Loose wires and two air hoses pass up through the hollow reducer that turns a robot on its base. The reducer's inner shaft spins around them and would chafe them through. Design the lining that keeps them apart.

- Datum: the reducer's output face, a ring from 35.9 to 76 mm across, which turns slowly with the robot, ±170°.
- The robot's floor is bolted down on that face, and has a recess 49 mm across and 2 mm deep in its underside, round a 32 mm hole for the wires.
- From 1 to 66 mm below the datum lies the spinning bore: 29 mm across, up to 2,920 rpm. Screw heads stand out a further 3 mm.
- The lining must not touch the spinning bore, and must reach past the screw heads.
- Leave a way of at least 19 mm for the wires, with no sharp edge where they leave at the top.
- Greased wires, 5 to 40 °C.
- 4,000 a year.

The lining should turn with the robot, so that the wires see only its slow swing. A flange 48.7 mm across and 1.85 ± 0.1 mm thick lies in the recess, where the floor traps it on the output face. No screws are needed. A 2 mm flange would have no play in the recess's depth: a moulding 0.1 mm too thick would hold the floor off the output face and take clamping force from the floor's screws, which then slacken as the plastic creeps. This one has 0.05 to 0.25 mm of play, which lets the tube tilt by 0.35 mm at most at the bore's lower end, well within the gap there.

PA6 is tough, slides well on greased wires and can be moulded in one shot, flange and tube together. At 4,000 a year a simple mould pays.

The tube is 28.2 mm across under the flange, 0.4 mm clear of the spinning bore all round. A draft of 1.1° narrows it to 25.1 mm at the tip, 80 mm down. This releases it from the mould and widens the gap to about 1.7 mm at the bore's lower end. The wall stays 2 mm, so the narrowest way inside is 21.1 mm. The tip ends 11 mm beyond the screw heads. A 1 mm bevel at the upper mouth spares the wires. The lower mouth has a 1 mm round, as a square inner edge would chafe them as the lining swings round wires that come from the fixed base. The half of the mould that forms the tube's outside forms this round too, and its joint with the core, just inside the mouth, is trimmed free of flash.

CAD program (build123d, mm):

```python
"""J1 cable sleeve."""

import math
from typing import NamedTuple
from build123d import *

CENTRE = (0, 0)
DRAFT = 1.5


class HollowUnit(NamedTuple):
    od: float
    flange: float
    pcd: float
    screw: int
    body: float
    depth: float
    out_z: float
    in_z: float
    bore: float
    shaft: float
    out_d: float
    out_pcd: float
    in_d: float
    in_pcd: float

    @property
    def dowel(self):
        return polar(self.out_pcd, 1, 180 / UNIT_SCREWS)


UNIT_25 = HollowUnit(115, 9, 102, 4, 90, 27.5, 21, -33.5, 29, 35, 76, 57, 42, 35.5)
UNIT_SCREWS = 12
SLEEVE_FLANGE = 1.85  # within 0.1, in a recess 2 deep


def polar(pcd, count, start=0, at=CENTRE):
    turns = [math.radians(start + 360 * k / count) for k in range(count)]
    return tuple((at[0] + pcd / 2 * math.cos(t), at[1] + pcd / 2 * math.sin(t)) for t in turns)


def polygon(points):
    return Face(Wire.make_polygon(points))


def lean(height, angle=DRAFT):
    return height * math.tan(math.radians(angle))


def turned(profile, at=Location(), mode=Mode.ADD):
    """Revolves a (radius, z) profile."""
    return revolve(at * (Plane.XZ * polygon(profile)), Axis.Z.located(at), mode=mode)


def cable_sleeve(unit, beyond, wall, draft):
    """Lines a reducer's spinning bore; its flange lies on the output."""
    r, rim, end = unit.bore / 2 - 0.4, unit.out_pcd / 2 - 4.15, unit.in_z - unit.out_z - beyond
    tip = round(r + lean(end, draft), 2)
    return [(tip - wall, end), (tip, end), (r, 0), (rim - 0.05, 0), (rim, SLEEVE_FLANGE), (r - wall + 1, SLEEVE_FLANGE), (r - wall, SLEEVE_FLANGE - 1)]


J1_PULLEY_W = 11.5
J1_SLEEVE = cable_sleeve(UNIT_25, J1_PULLEY_W + 14, 2, 1.1)
profile = J1_SLEEVE

with BuildPart() as part:
    turned(profile)
    fillet(part.edges().filter_by(GeomType.CIRCLE).sort_by(SortBy.RADIUS)[0], 1)  # the lower mouth, free of flash

result = part.part
```
